We need the outer cover of a desktop tape drive, 20,000 a year. Measure x from the case's middle, y back from its front face, z up from the table.

The chassis inside is 211 mm wide, from z 6.5 to 56.2, and its rear wall ends at y 328. Its floor has M3 threads, open downward, at x ±98, y 30 and 300; the screws carry 6 mm toothed washers. Rubber feet, 12 mm across, stand under it at x ±80.

In front, the cover meets a frame 213.4 mm wide that ends at y 15.7, with its top at z 58.4 and 3 mm corner radii. Sockets and screw heads stand out of the rear wall within x ±98, z 11 to 51.

The cover must come off without unplugging anything inside, and must be earthed: three spring contacts touch its top from inside, near y 303. People lift the 4.3 kg unit by it, in offices.

The cover has to wrap the chassis, match the frame and conduct to earth. One piece of 1 mm galvanised steel does this, stamped, bent and powder-coated, with the earth contacts masked.

It is a sleeve that slides on from behind. Inside it is 211.4 mm wide, 0.2 mm clear of the chassis on each side. Its long corners have a 3 mm outer radius to continue the frame's, and it starts at y 16, leaving a 0.3 mm seam.

Underneath, 14 mm lips carry the four 3.6 mm screw holes. They are wide enough for the washers to lie flat and still end 6.7 mm short of the feet. When the unit is lifted by its cover, the chassis floor rests on these lips and not on the screws.

At the rear, three lips turn in by 6 mm and close the edge round the chassis wall. They stop short of the sockets and screw heads, so the cover passes over these as it slides.

The part in CadQuery (millimetres):

```python
"""Cover. The case's middle is at x = CASE_X, not at 0; y and z are measured as in the brief."""

import cadquery as cq

WIDTH, HEIGHT, CASE_X = 213.4, 58.4, 30.2
LEFT, RIGHT = CASE_X - WIDTH / 2, CASE_X + WIDTH / 2
CORNER_R, SEAM_Y, COVER_END = 3, 16, 329.3
STEEL = 1
FLOOR_Z = 6.5
LIP = 14
COVER_SCREWS = [(CASE_X + x, y) for x in (-98, 98) for y in (30, 300)]
BEND_R = 2 * STEEL  # outside radius of the rear lips


def block(width, z0, z1):
    """Block along the cover, centred on the case, from z0 to z1."""
    return cq.Workplane("XY", origin=(CASE_X, SEAM_Y, z0)).box(
        width, rear - 2 - SEAM_Y, z1 - z0, centered=(True, False, False)
    )


left, right, top, low, rear = LEFT + STEEL / 2, RIGHT - STEEL / 2, HEIGHT - STEEL / 2, FLOOR_Z - STEEL / 2, COVER_END - STEEL / 2

inside = block(WIDTH - 2 * STEEL, FLOOR_Z, HEIGHT - STEEL).edges("|Y").fillet(CORNER_R - STEEL)
cover = (
    block(WIDTH, FLOOR_Z - STEEL, HEIGHT)
    .edges("|Y")
    .fillet(CORNER_R)
    .cut(inside)
    .cut(block(WIDTH - 2 * LIP, FLOOR_Z - STEEL, FLOOR_Z + STEEL))
)

# lips that close round the rear wall
top_lip = (
    cq.Workplane("YZ", origin=(left + 4, 0, 0))
    .moveTo(rear - 9, HEIGHT)
    .lineTo(COVER_END - BEND_R, HEIGHT)
    .tangentArcPoint((COVER_END, HEIGHT - BEND_R), relative=False)
    .lineTo(COVER_END, top - 5.5)
    .lineTo(COVER_END - STEEL, top - 5.5)
    .lineTo(COVER_END - STEEL, HEIGHT - BEND_R)
    .tangentArcPoint((COVER_END - BEND_R, HEIGHT - STEEL), relative=False)
    .lineTo(rear - 9, HEIGHT - STEEL)
    .close()
    .extrude(right - left - 8)
)
side_lip = (
    cq.Workplane("XY", origin=(0, 0, low + 4))
    .moveTo(RIGHT, rear - 9)
    .lineTo(RIGHT, COVER_END - BEND_R)
    .tangentArcPoint((RIGHT - BEND_R, COVER_END), relative=False)
    .lineTo(right - 5.5, COVER_END)
    .lineTo(right - 5.5, COVER_END - STEEL)
    .lineTo(RIGHT - BEND_R, COVER_END - STEEL)
    .tangentArcPoint((RIGHT - STEEL, COVER_END - BEND_R), relative=False)
    .lineTo(RIGHT - STEEL, rear - 9)
    .close()
    .extrude(top - 6 - (low + 4))
)
cover = cover.union(top_lip).union(side_lip).union(side_lip.mirror("YZ", (CASE_X, 0, 0)))

screw_holes = (
    cq.Workplane("XY", origin=(0, 0, FLOOR_Z - STEEL))
    .pushPoints(COVER_SCREWS)
    .circle(3.6 / 2)
    .extrude(STEEL)
)
cover = cover.cut(screw_holes)

result = cover
```
